The spindle turns a handwheel's torque into thrust in a bench press. Heights are from the lowest point of its foot.

- **Nut:** bronze, 45 mm long, right-hand square thread of 6.5 mm pitch, bore 19 mm, grooves 4 mm wide and 24.5 mm across. The spindle enters it from below. With the press closed, the nut's lower face is at 102.8 and the frame's top at 175.8. Fingers need 25 mm between frame and wheel hub.
- **Thrust pad:** dished to R20, 26 mm across, with a 6 mm well, in a 29.5 mm socket.
- **Retainer:** a plate 8 mm thick with a 22 mm slot, slid in from the side. It hangs on the foot at 9 and needs 0.8 mm of end play.
- **Wheel:** hub 26 mm high with a 14.1 mm square hole, held down by an M10 screw that reaches 18 mm below the hub's top.

Loads are 8 kN and 34 N m, and double that in a hard pull. Greased; 1,000 a year.

Everything above the neck must pass a 19 mm bore or fit its thread, while the foot must be wider than the retainer's slot. So the spindle goes in square end first and the foot is part of it, turned from C45 bar.

The thread is 24 mm over an 18.5 mm root, with 3 mm grooves. The neck and the 18 mm top are both smaller than the root, so the threading tool runs out freely at each end.

The foot is 28 mm wide and domed to R20 to match the pad. The neck is 18 mm, with R2 fillets that just clear the 22 mm slot. It carries 8,000 / 254 = 31 MPa. Its 10 mm length takes the retainer and the end play.

The wheel's shoulder at 202 leaves 26 mm for fingers. The 14 mm square is 25 mm long, 1 mm short of the hub, so the screw clamps the wheel. Taken as a 14/10 mm ring round the M10 hole, it sees 171 MPa in shear at 68 N m, only just below yield at about 176 MPa, so it needs a test.

CAD program (CadQuery, mm):

```python
"""Spindle. Domed foot, neck, thread with both ends chamfered, and the drive square."""

from math import asin, cos, pi, sin, sqrt, tan
import cadquery as cq

TAP_DRILL = {5: 4.2, 10: 8.5, 12: 10.2}
SPINDLE_D, ROOT_D, PITCH, GROOVE_W = 24, 18.5, 6.5, 3
SHOULDER_Z, CHAMFER, BREAK = 202, 1, 0.5
BUTTON_D, BUTTON_H, DOME_R, NECK_D, NECK_L, NECK_R = 28, 9, 20, 18, 10, 2
CENTRE_D, CENTRE_DRILL, CENTRE_DEPTH = 5.3, 2.5, 5.5  # 60 degree centre hole DIN 332-A
SQUARE, SQUARE_L, SQUARE_D, TOP_THREAD, TOP_DRILL = 14, 25, 18, 21, 26
SHANK_D = 10
DOME_H = DOME_R - sqrt(DOME_R ** 2 - BUTTON_D ** 2 / 4)
SPINDLE_L = SHOULDER_Z + SQUARE_L
THREAD_FROM = BUTTON_H + NECK_L


def thread_turn(inner_d, outer_d, width):
    """One turn of a square groove, centred on z = 0 where it starts."""
    helix = cq.Wire.makeHelix(PITCH, PITCH, inner_d / 2)
    return (
        cq.Workplane("XZ")
        .moveTo(inner_d / 2, 0)
        .rect((outer_d - inner_d) / 2, width, centered=(False, True))
        .sweep(helix, isFrenet=True)
    )


r, foot, neck, top = SPINDLE_D / 2, BUTTON_D / 2, NECK_D / 2, SQUARE_D / 2
groove = thread_turn(ROOT_D, SPINDLE_D + 1, GROOVE_W)

half_angle = asin(foot / DOME_R) / 2
setback = NECK_R * tan(pi / 8)  # fillet between the neck and the 45 degree thread chamfer
spindle = (
    cq.Workplane("XZ")
    .moveTo(0, 0)
    .threePointArc((DOME_R * sin(half_angle), DOME_R * (1 - cos(half_angle))), (foot, DOME_H))
    .lineTo(foot, BUTTON_H - BREAK)
    .lineTo(foot - BREAK, BUTTON_H)
    .lineTo(neck + NECK_R, BUTTON_H)
    .tangentArcPoint((neck, BUTTON_H + NECK_R), relative=False)
    .lineTo(neck, THREAD_FROM - setback)
    .tangentArcPoint((neck + setback / sqrt(2), THREAD_FROM + setback / sqrt(2)), relative=False)
    .lineTo(r, THREAD_FROM + r - neck)
    .lineTo(r, SHOULDER_Z - r + top)
    .lineTo(top, SHOULDER_Z)
    .lineTo(top, SPINDLE_L - CHAMFER)
    .lineTo(top - CHAMFER, SPINDLE_L)
    .lineTo(0, SPINDLE_L)
    .close()
    .revolve(360, (0, 0, 0), (0, 1, 0))
)

for turn in range(int(THREAD_FROM / PITCH), int(SHOULDER_Z / PITCH) + 1):
    spindle = spindle.cut(groove.translate((0, 0, turn * PITCH)))

spindle = spindle.copyWorkplane(cq.Workplane("YX")).cskHole(CENTRE_DRILL, CENTRE_D, 60, CENTRE_DEPTH)

around_square = (
    cq.Workplane("XY", origin=(0, 0, SHOULDER_Z))
    .circle(SPINDLE_D)
    .rect(SQUARE, SQUARE)
    .extrude(SQUARE_L)
)
spindle = spindle.cut(around_square)

spindle = spindle.copyWorkplane(cq.Workplane("XY", origin=(0, 0, SPINDLE_L))).cboreHole(
    TAP_DRILL[SHANK_D], SHANK_D, TOP_THREAD, TOP_DRILL
)

result = spindle
```
